A shear's blade beam slides 100 mm down and up again on two hardened, ground guide bars, at up to 131 mm/s and about 300 times a shift, and this part is the bearing that takes the cut's thrust at one end. It sits on the beam's front jaw, which has three M6 threads at 90 mm pitch; the bar's face, 38 mm wide, stands 11 mm from the jaw, of which a shim takes about 1 mm, and with the beam up it reaches from 215 mm below the middle thread to 147 mm above. The side plate is 20 mm outboard of the bar's middle, scale falls on everything, and the bar's grease hole wanders 50 mm either way from the bearing's middle. Thrust, with the pull rod's slant, is up to 17 kN, and tilting 4.0 kNm, shared with a gib behind the bar; yearly need: 120.

Bronze CuSn12 runs well on a hardened bar with only occasional grease, and is milled here from cast bar to 38 x 10 x 240 mm.

- **Length of 240 mm:** slider and gib resist the tilting as a pair of forces about 160 mm apart, so 4.0 kNm makes 25 kN on one half. With the thrust that is about 25,000 / 3,750 + 17,000 / 7,500 = 9 N/mm² on average over that half, and 2 x 6.7 + 2.3 = 16 N/mm² at the slider's end, as the tilting's share grows from nothing at the middle. A shorter slider would see more from both.
- **Grease groove:** 4 mm wide, 1 mm deep and 200 mm long overall, so the bar's grease hole stays over it all through the stroke.
- **Felt seats:** one 6 mm wide and 4.5 mm deep near each end keeps scale off the running face. At the bottom of the stroke the lower felt is still on the bar, by 2 mm.
- **Screws:** three countersunk M6, with heads 1 mm below the face, so they stay clear of the bar until 1 mm of bronze has worn away.

The part in FreeCAD (millimetres):

```python
"""Slider. Takes the cut's thrust"""

import FreeCAD as App
import Part
from FreeCAD import Vector

NY = Vector(0, -1, 0)


def spaced(count, pitch):
    return [(k - (count - 1) / 2) * pitch for k in range(count)]


CLEAR = {3: 3.4, 4: 4.5, 5: 5.5, 6: 6.6, 8: 9, 10: 11, 12: 13.5}
SLIDER_T = 10
SLIDER_L = 240
SLIDER_HOLES = spaced(3, 90)
SLIDER_SUNK = 1
GUIDE_T = 38
GREASE_GROOVE = (4, 196, 1)
WIPER_Z = spaced(2, 220)
WIPER_W = 6
WIPER_SEAT = 4.5


def bar(x0, x1, y0, y1, z0, z1):
    corner = Vector(min(x0, x1), min(y0, y1), min(z0, z1))
    return Part.makeBox(abs(x1 - x0), abs(y1 - y0), abs(z1 - z0), corner)


def countersink(m, depth, places, way, below=0):
    """Clearance holes for ISO 10642 screws, whose heads lie so far below the face."""
    tools = []
    for place in places:
        tools.append(Part.makeCylinder(CLEAR[m] / 2, depth, place, way))
        tools.append(Part.makeCone(1.12 * m + below, m / 2, 0.62 * m + below, place, way))
    return tools


def slot(width, start, end, depth, way):
    """A round-ended slot between two centres, sunk that way."""
    along = (end - start).normalize() * (width / 2)
    side = way.cross(along)
    outline = Part.Wire([
        Part.LineSegment(start + side, end + side).toShape(),
        Part.Arc(end + side, end + along, end - side).toShape(),
        Part.LineSegment(end - side, start - side).toShape(),
        Part.Arc(start - side, start - along, start + side).toShape(),
    ])
    return Part.Face(outline).extrude(way * depth)


def running_face(y, way):
    """A grease groove along the face, and a seat for a felt wiper at each end."""
    width, length, depth = GREASE_GROOVE
    tools = [slot(width, Vector(0, y, -length / 2), Vector(0, y, length / 2), depth, way)]
    for z in WIPER_Z:
        tools.append(bar(-GUIDE_T, GUIDE_T, y, y + way.y * WIPER_SEAT, z - WIPER_W / 2, z + WIPER_W / 2))
    return tools


slider = bar(-GUIDE_T / 2, GUIDE_T / 2, -SLIDER_T, 0, -SLIDER_L / 2, SLIDER_L / 2)
for tool in countersink(6, SLIDER_T, [Vector(0, 0, z) for z in SLIDER_HOLES], NY, SLIDER_SUNK):
    slider = slider.cut(tool)
for tool in running_face(0, NY):
    slider = slider.cut(tool)

result = slider.removeSplitter()
Part.show(result)
```
